The front of a robot hand's palm, on which a reader's hand rests with 10 N. It goes on from the front, after the fingers, and comes off for service.

- Datum: the wrist's flexion axis, z up, front is -y.
- It meets the palm's core along y = 0 up to z = 45, then along a line slanting back to y = 7 at z = 72, and must lie flush with it. The core's edge stays 0.3 behind that line. Below z = 14.5 the core has a floor that reaches forward to y = -10.7, and right out to the front where x is over 3; left of x = -31.8 this floor is only up to z = 11. The core's sides are at x = -32 and 31 (z = 9.5), -47.5 and 32 (z = 37), -53.5 and 32 (z = 65).
- Four posts, 5.4 across, with pilot holes for 2.2 mm screws end at y = -2: x, z = (-48, 70), (28, 80), (-42, 37), (28, 57). A fifth hole faces sideways at x = -31.8, y = -3.5, z = 14.5.
- Fingers 16 wide fold down in front at x = -42.5, -21.5, -0.5 and 20.5.
- The roots of the two outer fingers swing out over the side walls. They need y over 3.7 free: left of x = -42.5 above z = 71, and right of x = 20.5 above z = 79.
- The thumb needs the lower corner free: x over 3, from z = 14.5 to about 50.
- Keep behind y = -20.
- 100 a year.

This is a thin curved shell with no flat face to clamp, wanted a hundred times a year, so I print it in PA12 powder. The wall is 2.2 mm. Low down, the front stands 2 to 3 mm further out on the side away from the thumb, like the heel of a palm, and it reaches about 17 mm forward.

The top edge has a scallop of 9 mm radius in front of each 16 mm finger, 14 to 17 mm wide at the edge, so that the finger's round underside can fold into it. The lower corner is cut away for the thumb.

Screw heads must not meet the reader's skin. Each of the four front screws sits in a well 4.8 mm wide that runs out to the side, with its head at y = -3.6. That leaves 1.6 mm of nylon between head and post. Bosses of 7.4 mm stiffen the shell there. Round the post at (28, 57), a fully round clearance hole would thin the side wall to under 0.7 mm, which is too thin for printed nylon. So the hole has a flat on its outer flank, at x = 30.8, which leaves just over 0.8 mm of wall, and 0.1 mm to the post. A post that prints too full there is eased with a file. The fifth screw pulls the lower left edge in from the side. Its seat is at x = -32.8, which leaves 1 mm of nylon under the head. With a seat 0.7 mm further out, the lower rim of the head would stand about 0.5 mm out of the slanting side, where skin can meet it; here it lies just inside. The screw is 6.5 mm long and reaches 5.5 mm into the core, just to the bottom of its hole. I ask the core's designer for 0.7 mm more depth, as room for a screw that comes out long, but the cover fits without it. The cover's edge ends on the seam's line and leaves the core's 0.3 mm gap open, so that printing tolerance doesn't hold the cover off its posts.

The model, in CadQuery:

```python
"""Palm cover."""

import math
import cadquery as cq

CLEAR_22, HEAD_22 = 2.4, 4.8  # for tapping screws 2.2
DIGIT_BACK = 5.5
DIGIT_DEPTH = 11.5
ROOT_DROP = 19
RUN = 0.3
WEB_Y = 15.5
FINGERS = {
    "little": (-42.5, 91, -3, (0, 22)),
    "ring": (-21.5, 98, 0, (0, 22)),
    "middle": (-0.5, 101, 0, (0, 26)),
    "index": (20.5, 99, -1, (32, 64)),
}
PALM_ROWS = [
    (9.5, -32, 31, -14.5, -14.5, -12.5, 15.5),
    (23, -41, 31.5, -16.5, -15.5, -14, 17),
    (37, -47.5, 32, -17, -15.5, -14, 19),
    (51, -52, 31.5, -15, -13.5, -12.5, 21.5),
    (65, -53.5, 32, -11.5, -11, -11, 23.5),
    (79, -53, 32.5, -7, -8.5, -9.5, 24),
    (92, -51, 32, -2.5, -3, -4, 24),
]
PALM_CORNERS, PALM_WALL = (3, 8, 5.5), 2.2  # radii: front left, front right, back
PALM_CREST = [(-56, 74), (-47, 79.5), (-30, 84.5), (-8, 89), (22, 89.5), (35, 87.5)]
PALM_SEAM = [(0, 0), (0, 45), (7, 72), (7, 100)]  # y, z
PALM_FLOOR = 14.5
FLOOR_FRONT = -11
SEAM_GAP = 0.3
RECESS_X, RECESS_BACK, RECESS_ROOF = 3, 13.5, [(8, 47), (20, 50), (40, 57)]
COVER_SCREWS, COVER_SEAT, COVER_POST = [(-48, 70), (28, 80), (-42, 37), (28, 57)], -3.6, -2
POST_FLAT = 30.8  # x of the flat beside the last post, which spares the side wall
SIDE_SCREW_AT = (-32.8, -3.5, 14.5)  # deep enough to keep the head inside the slanting side
SIDE_TAB = (-31.8, 11)
X = cq.Vector(1, 0, 0)


def polar(r, degrees):
    return r * math.cos(math.radians(degrees)), r * math.sin(math.radians(degrees))


def block(xs, ys, zs):
    """A box between two values of each of x, y and z."""
    low = (min(xs), min(ys), min(zs))
    size = [max(values) - min(values) for values in (xs, ys, zs)]
    return cq.Workplane("XY", origin=low).box(*size, centered=False)


def rounded_outline(z, x0, x1, front, back, left_r, right_r, back_r):
    """Four sides and four round corners. front is three values of y, from left to right, for a hollow side."""
    left, hollow, right = front
    corners = [
        (x0 + left_r, left + left_r, left_r, 180),
        (x1 - right_r, right + right_r, right_r, 270),
        (x1 - back_r, back - back_r, back_r, 0),
        (x0 + back_r, back - back_r, back_r, 90),
    ]
    arcs = [
        [cq.Vector(x, y, z) + cq.Vector(*polar(r, start + turn)) for turn in (0, 45, 90)]
        for x, y, r, start in corners
    ]
    edges = []
    for k, arc in enumerate(arcs):
        a, b = arc[2], arcs[(k + 1) % 4][0]
        if k == 0:
            side = cq.Edge.makeSpline([a, cq.Vector((a.x + b.x) / 2, hollow, z), b], tangents=[X, X])
        else:
            side = cq.Edge.makeLine(a, b)
        edges += [cq.Edge.makeThreePointArc(*arc), side]
    return cq.Wire.assembleEdges(edges)


PIVOTS = {name: (x, z - ROOT_DROP) for name, (x, z, *_) in FINGERS.items()}
ROOT_Y = (WEB_Y - DIGIT_DEPTH - RUN, WEB_Y + DIGIT_BACK + RUN)


def palm_loft(inset):
    left_r, right_r, back_r = (r - inset for r in PALM_CORNERS)
    rows = []
    for k, (z, x0, x1, left, hollow, right, back) in enumerate(PALM_ROWS):
        lean = 1.15 if k < 3 else 1  # the slanted side needs more, for the same wall
        front = (left + inset, hollow + inset, right + inset)
        rows.append(
            rounded_outline(z, x0 + inset * lean, x1 - inset, front, back - inset, left_r, right_r, back_r)
        )
    return cq.Workplane(obj=cq.Solid.makeLoft(rows))


def above_crest():
    """All that lies over the palm's top edge, with a scallop in front of each finger for it to fold into."""
    sky = (
        cq.Workplane("XZ")
        .spline(PALM_CREST)
        .lineTo(PALM_CREST[-1][0], 110)
        .lineTo(PALM_CREST[0][0], 110)
        .close()
        .extrude(40, both=True)
    )
    scallops = (
        cq.Workplane("XZ", origin=(0, ROOT_Y[0] + 1, 0))
        .pushPoints([(x, z - 6) for x, z, *_ in FINGERS.values()])
        .circle(18 / 2)
        .extrude(ROOT_Y[0] + 1 + 30)
    )
    return sky.union(scallops)


def recess(grown=0):
    """The thumb's recess in the palm's lower corner."""
    x, roof = RECESS_X - grown, [(u - grown / 3, v + grown) for u, v in RECESS_ROOF]
    low = PALM_FLOOR - grown
    back = RECESS_BACK + grown
    return (
        cq.Workplane("XZ", origin=(0, back, 0))
        .spline([(x, 40), *roof], tangents=[(0, 1), (1, 0.35)])
        .lineTo(roof[-1][0], low)
        .lineTo(x, low)
        .close()
        .extrude(back + 30)
    )


def cover_side():
    """All that lies on the cover's side of the seam."""
    return (
        cq.Workplane("YZ")
        .polyline([*PALM_SEAM, (-40, 100), (-40, 0)])
        .close()
        .extrude(70, both=True)
        .cut(block((SIDE_TAB[0], 70), (FLOOR_FRONT, 10), (-1, PALM_FLOOR + SEAM_GAP)))
        .cut(block((-70, 70), (FLOOR_FRONT, 10), (-1, SIDE_TAB[1] + SEAM_GAP)))
        .cut(block((RECESS_X - SEAM_GAP, 70), (-50, 10), (-1, PALM_FLOOR + SEAM_GAP)))
    )


def palm_shell():
    room = (
        palm_loft(PALM_WALL)
        .cut(block((-70, 70), (-40, 40), (0, PALM_FLOOR)))
        .cut(recess(PALM_WALL))
    )
    shell = palm_loft(0).cut(room).cut(recess()).cut(above_crest())
    for name, side in (("little", -1), ("index", 1)):  # the outer roots swing out over the side walls
        x, z = PIVOTS[name]
        shell = shell.cut(block((x, x + side * 20), ROOT_Y, (z - 1, 110)))
    return shell


def make_palm_cover():
    posts = (
        cq.Workplane("XZ", origin=(0, COVER_POST, 0))
        .pushPoints(COVER_SCREWS)
        .circle((HEAD_22 + 2.6) / 2)
        .extrude(COVER_POST + 30)
    )
    side_boss = (
        cq.Workplane("YZ", origin=(SIDE_TAB[0], *SIDE_SCREW_AT[1:]))
        .circle((HEAD_22 + 1.6) / 2)
        .extrude(SIDE_SCREW_AT[0] - 8 - SIDE_TAB[0])
    )
    bosses = posts.union(side_boss).intersect(palm_loft(PALM_WALL / 2))

    rooms = (  # for the two lower posts
        cq.Workplane("XZ", origin=(0, COVER_POST, 0))
        .pushPoints(COVER_SCREWS[2:])
        .circle((5.4 + 2 * SEAM_GAP) / 2)
        .extrude(COVER_POST - 10)
        .intersect(block((-70, POST_FLAT), (-10, 20), (0, 100)))
    )

    wells = (  # the screws' wells open to the sides
        cq.Workplane("XZ", origin=(0, COVER_SEAT, 0))
        .pushPoints([(x + math.copysign(5, x), z) for x, z in COVER_SCREWS])
        .slot2D(10 + HEAD_22, HEAD_22)
        .extrude(20)
    )
    shanks = (
        cq.Workplane("XZ", origin=(0, COVER_POST, 0))
        .pushPoints(COVER_SCREWS)
        .circle(CLEAR_22 / 2)
        .extrude(COVER_POST - COVER_SEAT)
    )

    side_well = cq.Workplane("YZ", origin=SIDE_SCREW_AT).circle(HEAD_22 / 2).extrude(-12)
    side_shank = cq.Workplane("YZ", origin=SIDE_SCREW_AT).circle(CLEAR_22 / 2).extrude(3)

    return (
        palm_shell()
        .intersect(cover_side())
        .union(bosses)
        .cut(wells)
        .cut(shanks)
        .cut(rooms)
        .cut(side_well)
        .cut(side_shank)
    )


result = make_palm_cover()
```
